Two equal plates, one above and one below a pivot, form the fork that carries the swinging head of a glass lifter. Please design that plate. x runs forward from the swing axis.

An M16 bolt on the axis clamps both plates on a sleeve, 85 mm apart. At x 52, a back plate 96 mm wide joins their front edges. A 20 mm lock pin stands at x 36. It slides in the upper plate and is fitted from below, through the lower one.

Behind the pivot stands a fixed 40 mm square post with its front face at x -48. The head must swing past 90° to both sides before the upper plate touches it.

The pane puts 8.9 kN on each plate through the bolt. When the lock holds 920 N m, the upper plate takes 25.6 kN at bolt and pin. 200 plates a year.

The post sets the width. At 90° of swing, a side edge of the plate faces it, 48 mm from the axis. I make the plate 48 mm a side at the front, to match the back plate, and taper it to 47.2 mm at the axis. The edge then meets the post only at about 91.5°, so the lock pin can still drop in at 90°. Behind the axis, the plate narrows to a rounded tail that ends at x -30, well clear of the post.

I choose 8 mm S355. At the lock's worst load, the bolt bears with 25.6 kN / (16 x 8 mm) = 200 MPa.

The bolt hole is 16.5 mm. The pin hole is reamed to 20 mm in both plates after welding, in one pass, so that they line up. One drawing therefore serves for top and bottom. The outline is laser-cut, and the welded fork is zinc plated.

The part in OpenSCAD (millimetres):

```openscad
// Fork plate.

$fn = 96;

CLEAR_16 = 16.5;
PLATE_T = 8;  // thickness of the fork plate
LEVER_SIZE = 40;
SWING_X = 113;
LEVER_FOOT_X = 45;
LEVER_FOOT_FRONT = LEVER_FOOT_X + LEVER_SIZE / 2;
SWING_INDEX_R = 36;
PLUNGER_PIN_D = 20;
FORK_HALF = SWING_X - LEVER_FOOT_FRONT;
FORK_RELIEF = 0.8;  // the plates taper, so that their edges meet the post (the lever's foot) only past 90° of swing
FORK_BACK = 165;
FORK_WAIST = FORK_HALF - FORK_RELIEF;
FORK_NOSE = [-30, 22];  // corner before rounding
FORK_NOSE_R = 20;
eps = 0.01;

module outline() {
    turn = atan2(-FORK_NOSE.x, FORK_WAIST - FORK_NOSE.y);  // between the front edge and the slanted one
    round_y = FORK_NOSE.y - FORK_NOSE_R * tan(turn / 2);

    hull() {
        polygon([
            [FORK_BACK - SWING_X, -FORK_HALF],
            [FORK_BACK - SWING_X, FORK_HALF],
            [0, FORK_WAIST],
            [0, -FORK_WAIST]
        ]);
        for (y = [-round_y, round_y])
            translate([FORK_NOSE.x + FORK_NOSE_R, y])
                circle(r = FORK_NOSE_R);
    }
}

module drill(x, d) {
    translate([x, 0, -eps])
        cylinder(d = d, h = PLATE_T + 2 * eps);
}

difference() {
    linear_extrude(PLATE_T) outline();
    drill(0, CLEAR_16);
    drill(SWING_INDEX_R, PLUNGER_PIN_D);  // reamed
}
```
